One end panel of our grinder's stand also carries the air and water units. x is from the middle, heights from the floor.

The frame is 696 mm wide, from 80 to 592 mm high, with M6 threads at x ±85 and ±255, heights 100 and 572.

Units, each held by two M4 screws level with its centre:
- filter regulator (60, 450), screws ±15, one 12 mm spigot at its centre
- valve terminal (0, 280), screws ±90, two 26 mm knobs at ±45
- ejector (150, 280), screws ±12
- water trap (165, 432), screws ±15, 12 mm spigots 18 above and below
- water valve (−210, 280), screws ±25, 13 mm hose tail at its centre

A 32 mm drain pipe passes at (251, 467) and slopes down to a 33.5 mm barbed end at 462. An M12 cable gland sits at (−176, 430). The units weigh 3.3 kg together. Splashes reach it; 60 a year.

Everything here is holes in the right places, so a flat laser-cut sheet does it in one operation. DC01, 2 mm thick, carries 3.3 kg of units without ribs because eight M6 screws hold it to the rails. It is powder-coated against splashes, and its cut edges are first brushed round to 0.4 mm, so that the coat holds there and hands are safe.

The sheet covers the frame exactly, 696 x 512 mm, with 2 mm corners. Unit screws get 4.5 mm holes and frame screws 6.6 mm. Knobs pass through 30 mm, and spigots and the hose tail through 16 mm, so each unit can be screwed on before the panel is hung.

The drain's hole is 40 mm, centred at 464 mm. That lies between the pipe's height at the panel and that of its barbed end, so the panel slides on over the sloping pipe. The gland has a 12.2 mm hole.

The part in FreeCAD (millimetres):

```python
"""Service panel."""

import FreeCAD as App
import Part
from FreeCAD import Vector

DECK = 600  # over the floor
SHEET = 2
CLEAR = {4: 4.5, 5: 5.5, 6: 6.6, 8: 9}  # clearance holes
TUB_X = 700
RIM = 30
DECK_T = 8
END_SCREWS = [170 * k - 255 for k in range(4)]
DRAIN_AT = (251, 267)
DRAIN_Z, DRAIN_HOLE = 464, 40  # the drain's hole: its height, which leaves room for a settling tank outside, and its diameter
TUBE = 40
FRAME_X = TUB_X - 2 * SHEET
FRAME_TOP = DECK - DECK_T
FRAME_LOW = 80
RAIL_LEVELS = (FRAME_LOW + TUBE / 2, FRAME_TOP - TUBE / 2)
GLAND_HOLE = {12: 12.2, 32: 32.4}
COVER_X = 184
CHEEK_L = 54
COVER_SHUT = RIM - TUB_X / 2 - COVER_X + CHEEK_L
SENSOR = (36, 26, 13)
SENSOR_EDGE = 7
SENSOR_GAP = 3
MAGNET_AT = (90, 251)
SWITCH_AT = (COVER_X + COVER_SHUT + MAGNET_AT[0], MAGNET_AT[1] - 2 * (SENSOR[1] - SENSOR_EDGE) - SENSOR_GAP)
SERVICES = {"Filter regulator": ((60, 450), (-15, 15)), "Valve terminal": ((0, 280), (-90, 90)), "Vacuum ejector": ((150, 280), (-12, 12)), "Water trap": ((165, 432), (-15, 15)), "Water valve": ((-210, 280), (-25, 25))}
KNOBS, KNOB_HOLE, PASS_HOLE = (-45, 45), 30, 16
TRAP_PORTS = (-18, 18)
SWITCH_GLAND = (SWITCH_AT[0], 430)


def panel(width, screws, holes=()):
    """Its y is the height over the floor."""
    sheet = Part.makeBox(width, FRAME_TOP - FRAME_LOW, SHEET, Vector(-width / 2, FRAME_LOW, 0))
    sheet = sheet.makeFillet(2, [e for e in sheet.Edges if e.BoundBox.ZLength > SHEET / 2])
    drills = [((x, z), CLEAR[6]) for x in screws for z in RAIL_LEVELS] + list(holes)
    return sheet.cut([Part.makeCylinder(d / 2, SHEET + 2, Vector(x, y, -1)) for (x, y), d in drills])


def make_service_panel():
    holes = [((x + dx, z), CLEAR[4]) for (x, z), screws in SERVICES.values() for dx in screws]
    holes += [((SERVICES["Valve terminal"][0][0] + dx, SERVICES["Valve terminal"][0][1]), KNOB_HOLE) for dx in KNOBS]
    holes += [(SERVICES[name][0], PASS_HOLE) for name in ("Filter regulator", "Water valve")]
    holes += [((SERVICES["Water trap"][0][0], SERVICES["Water trap"][0][1] + dz), PASS_HOLE) for dz in TRAP_PORTS]
    holes += [((DRAIN_AT[0], DRAIN_Z), DRAIN_HOLE), (SWITCH_GLAND, GLAND_HOLE[12])]
    return panel(FRAME_X, END_SCREWS, holes)


result = make_service_panel()
Part.show(result)
```
